A right-angle reducer stands head down over a jack's bed, and its pinion drives a gear there. Design the piece that holds the reducer. The origin is the pinion's axis on the bed's upper face.

- Reducer face at z = 43: 60 mm square, pilot 50 x 3 mm, four M5 threads on a 70 mm circle at 45°.
- Pinion: 52 mm over the tips, z = 3 to 25.
- Driven gear: axis at (-27.6, 66.5), 100 mm over the tips, z = 4 to 24. The centre distance of 72 mm must hold.
- Bed: M6 clearance holes from below at (-18, -41), (41, -41), (41, 18); 6 mm dowels stand 8 mm proud at (0, -41) and (41, 0). Its edge is at y = -53.
- A guide's foot stands at (-63.4, -18.3): its flange is 64 mm across and 8 mm high, and its column is 42 mm across, up to z = 61.
- Tooth load 0.34 kN, 1.06 kN in a jam.
- 200 a year.

The driven gear lies on one side and the guide's foot on another, so the mount can stand only on the other two. It is an L of two walls, each 18 mm thick, under a 12 mm top plate. It is milled from a block of aluminium 6061-T6; at 200 a year a casting would not repay its pattern, and the bores would still need milling.

The pilot bore of 50.03 mm is clocked from the two dowel holes, which sets the 72 mm gear distance without adjustment. The screws only clamp. Three blind M6 threads in the walls take them from below.

The walls start 32 mm from the axis, 6 mm outside the pinion's tips. The inner corner has a 10 mm radius, so a stout cutter can reach the 31 mm depth. The top plate passes over the driven gear with 7 mm to spare. In a jam the tooth load tips the mount with only 1.06 × 14 = 15 N m.

CAD program (OpenSCAD, mm):

```openscad
// Lift drive mount.

$fn = 96;

eps = 0.01;

CLEAR_5 = 5.5;
PITCH_6 = 1;
DOWEL_SLIP = 6.02;
DOWEL_HOLE = 10;
PILOT_PLAY = 0.03;

function ring(count, diameter, start = 0) =
    [for (k = [0 : count - 1]) let (t = start + k * 360 / count) diameter / 2 * [cos(t), sin(t)]];

SERVO_BOLTS = ring(4, 70, 45);
LIFT_BOX_PILOT = 50;
LIFT_BOX_END = 40;
GEAR_Z = 56;
LIFT_FACE = GEAR_Z - 1 + LIFT_BOX_END;
BED_TOP = 52;
MOUNT_T = 12;
MOUNT_NEAR = 30;
MOUNT_LEG = 32;
MOUNT_WALL = 18;
MOUNT_R = 10;
MOUNT_BOLTS = [[-18, -41], [41, -41], [41, 18]];
MOUNT_DOWELS = [[0, -41], [41, 0]];

// A rectangle between two corners, rounded by r.
module outline(low, high, r) {
    translate(low)
        offset(r = r) offset(delta = -r)
            square(high - low);
}

// Cutter for a blind hole up from z = 0: the finished length, the core hole to end, and the drill's point.
module drill(d, depth, core, end) {
    rotate_extrude()
        polygon([
            [0, -eps], [d / 2, -eps], [d / 2, depth],
            [core, depth], [core, end], [0, end + 0.6 * core]
        ]);
}

// Cutters for blind tapped holes: the thread, the core hole three pitches deeper, and the drill's point.
module blind(points, d, pitch, depth) {
    for (p = points)
        translate(p) drill(d, depth, (d - pitch) / 2, depth + 3 * pitch);
}

// Cutters for blind dowel holes: the reamed length, the drilled hole a little deeper, and the drill's point.
module reamed(points, d, depth) {
    for (p = points)
        translate(p) drill(d, depth, round(d) / 2 - 0.1, depth + 0.5);
}

MOUNT_H = LIFT_FACE - BED_TOP;
MOUNT_FAR = MOUNT_LEG + MOUNT_WALL;
MOUNT_THREAD = 15;
MOUNT_CORNER = 4;

difference() {
    linear_extrude(MOUNT_H)
        outline([-MOUNT_NEAR, -MOUNT_FAR], [MOUNT_FAR, MOUNT_NEAR], MOUNT_CORNER);

    // Room under the plate, open on two sides
    translate([0, 0, -eps])
        linear_extrude(MOUNT_H - MOUNT_T + eps)
            outline([-MOUNT_FAR, -MOUNT_LEG], [MOUNT_LEG, MOUNT_FAR], MOUNT_R);

    // Pilot and servo bolts, through the plate
    translate([0, 0, MOUNT_H - MOUNT_T - 1]) {
        cylinder(d = LIFT_BOX_PILOT + PILOT_PLAY, h = MOUNT_T + 2, $fn = 192);
        for (p = SERVO_BOLTS)
            translate(p) cylinder(d = CLEAR_5, h = MOUNT_T + 2);
    }

    // Bolts and dowels from the underside
    blind(MOUNT_BOLTS, 6, PITCH_6, MOUNT_THREAD);
    reamed(MOUNT_DOWELS, DOWEL_SLIP, DOWEL_HOLE);
}
```
